A gloved hand flips this lever to set a jack to raise or lower. It turns on a spigot 12.7 mm across and 8.2 long, closed by a 24 mm washer; from that axis, a sprung slide presses down on it with 57 N through a tooth of 2.6 mm nose radius and 35 degree half angle, centred 35.5 mm right and 45 up when the slide is raised. The lever must hold the slide there by itself, let it fall 27 mm when knocked down through 49 degrees, and lift it again with no more than 100 N at the hand, in rain and mud, on 3,000 jacks a year.

The slide's spring should keep the lever up, not push it over. The tooth drops into a V notch with a half angle of 49 degrees, whose flank stands 3 degrees past centre. The 57 N then turns the lever towards its raised position.

The curved back does the lifting. Turned down 49 degrees, it lies low enough under the tooth for the full 27 mm drop. A 9 mm knob stands forward 22 mm, 84 mm from the pivot, against 57 mm for the tooth, so the hand has the longer arm. The lifting force is estimated at under 50 N, to be tested.

The outline is flat and 7 mm thick, which leaves 1.2 mm of end play on the spigot. That suits a plain two-part sand mould, so I cast it in ductile iron with rounded edges. Only the 13 mm hole is drilled.

The part in CadQuery (millimetres):

```python
"""Latch."""

from math import radians, sin, tan
import cadquery as cq

DRAFT = 1.5
LATCH_AT = (-29.5, 34)
LATCH_Y, LATCH_T, LATCH_HOLE = -41, 7, 13
TOOTH_AT = (6, 79)
TOOTH_R = 2.6
NOTCH_ANGLE = 49
LATCH_HUB_R, KNOB_AT, KNOB_D, KNOB_Y = 14.5, (80.5, 25.5), 9, -70
LATCH_BACK = [(-13, 6.4), (43.5, 46), (84.5, 30)]
LATCH_BELLY = [(77, 20.5), (42, 30), (14, 3.5)]


def vee(at, angle, rise):
    """The corners of a V of that half angle, in which the nose of the slide's tooth would sit."""
    apex = at[1] - TOOTH_R / sin(radians(angle))
    half = (at[1] + rise - apex) * tan(radians(angle))
    return [(at[0] - half, at[1] + rise), (at[0], apex), (at[0] + half, at[1] + rise)]


def latch_casting():
    outline = (
        cq.Workplane("XY")
        .moveTo(*LATCH_BACK[0])
        .threePointArc(LATCH_BACK[1], LATCH_BACK[2])
        .radiusArc(LATCH_BELLY[0], 6.1)
        .threePointArc(LATCH_BELLY[1], LATCH_BELLY[2])
        .threePointArc((0, -LATCH_HUB_R), LATCH_BACK[0])
        .close()
    )
    notch = vee((TOOTH_AT[0] - LATCH_AT[0], TOOTH_AT[1] - LATCH_AT[1]), NOTCH_ANGLE, 7)
    shape = (
        cq.Sketch()
        .face(outline.val())
        .polygon(notch + notch[:1], mode="s")
        .vertices()
        .fillet(1.5)
    )
    plate = (
        cq.Workplane("XZ")
        .placeSketch(shape)
        .extrude(LATCH_T, taper=DRAFT)
        .faces("<Y")
        .edges()
        .fillet(1)
    )
    knob = (
        cq.Workplane("XZ", origin=(KNOB_AT[0], -LATCH_T, KNOB_AT[1]))
        .circle(KNOB_D / 2)
        .extrude(LATCH_Y - KNOB_Y - LATCH_T, taper=DRAFT)
        .faces("<Y")
        .edges()
        .fillet(3)
    )
    return plate.union(knob)


latch = latch_casting().cut(cq.Workplane("XZ").circle(LATCH_HOLE / 2).extrude(100, both=True))

result = latch
```
